This plate joins a swivel caster to a trolley frame. Heights are from the centre seat of the race cup below it.
- Frame: flat pad, 70 mm square, with four M6 holes on any square from 38 to 48 mm.
- Race cup: the plate rests on its centre seat, flat to 9.7 mm radius, and on a narrow crest at 15.4 mm radius, 3 mm higher. Outside the crest its shoulder lies 5.9 mm below the plate, and its skirt reaches 25.4 mm radius.
- Kingpin: clamps the plate to the cup. Its shank is 9 mm square with 2 mm corner radii; its head is 15.5 mm across and 2.2 mm high and must stay below the frame's face.
- Load: 590 N upward, acting 33 mm off the swivel axis.
- Mopped indoor floors; 200,000 a year.

The kingpin's head has to disappear and the cup has to be supported at two levels. One 3 mm deep dish does both: the head lies 0.8 mm under the mounting face, and the underside meets the centre seat and the crest together.

The plate is 2.5 mm S355 strip, blanked and pierced, then pressed and zinc plated. The dish has sloped walls, so it forms in one stroke. Its floor is flat just past the head's edge.

Four diagonal slots, 6.4 mm wide, cover every bolt square from 38 to 48 mm. On the largest square they reach 54.4 mm across. A 60 mm plate leaves 2.8 mm of metal outside them, more than the sheet's thickness, so the webs survive piercing. The corners are clipped by 3.5 mm, which still leaves 2.8 mm beyond the slot ends.

On squares under 44 mm the cup's skirt keeps bolts from coming up from below. There they come from above, through clear holes in the frame, into M6 nuts 5.2 mm high that slide in over the cup's shoulder.

The part in CadQuery (millimetres):

```python
"""Top plate. z = 0 is the face against the frame, 5.5 mm above the cup's centre seat."""

import math

import cadquery as cq

PLATE_W, PLATE_T, PLATE_CLIP, DISH = 60, 2.5, 3.5, 3
SLOT_W, BOLT_SQUARES = 6.4, (38, 48)
PLATE_LINE = [(0, -DISH), (8.3, -DISH, 0.8), (10.8, 0, 3.5), (45, 0)]
PIN_HOLE = 9
PIN_CORNER = 2


def under(line, t):
    """The other face of a sheet of thickness t, which lies to the right of the line."""
    start, foot, brim, end = line
    slope = math.atan2(brim[1] - foot[1], brim[0] - foot[0])
    shift = t * math.tan(slope / 2)
    return [
        (start[0], start[1] - t),
        (foot[0] + shift, foot[1] - t, foot[2] + t),
        (brim[0] + shift, brim[1] - t, brim[2] - t),
        (end[0], end[1] - t),
    ]


def turned(corners):
    """A section (r, z), revolved about z, with its bends rounded."""
    body = (
        cq.Workplane("XZ")
        .polyline([c[:2] for c in corners])
        .close()
        .revolve(360, (0, 0, 0), (0, 1, 0))
    )
    for r, _, bend in [c for c in corners if len(c) == 3]:
        body = body.edges("%CIRCLE").filter(lambda e: abs(e.radius() - r) < 0.01).fillet(bend)
    return body


outline = (
    cq.Workplane("XY")
    .rect(PLATE_W, PLATE_W)
    .extrude(10, both=True)
    .edges("|Z")
    .chamfer(PLATE_CLIP)
    .edges("|Z")
    .fillet(PLATE_T / 2)
)

slots = (
    cq.Workplane("XY")
    .polarArray(sum(BOLT_SQUARES) / 8 ** 0.5, 45, 360, 4)
    .slot2D((BOLT_SQUARES[1] - BOLT_SQUARES[0]) / 2 ** 0.5 + SLOT_W, SLOT_W)
    .extrude(10, both=True)
)

pin_hole = (
    cq.Workplane("XY")
    .rect(PIN_HOLE, PIN_HOLE)
    .extrude(10, both=True)
    .edges("|Z")
    .fillet(PIN_CORNER)
)

plate = (
    turned(PLATE_LINE + under(PLATE_LINE, PLATE_T)[::-1])
    .intersect(outline)
    .cut(slots)
    .cut(pin_hole)
)

result = plate
```
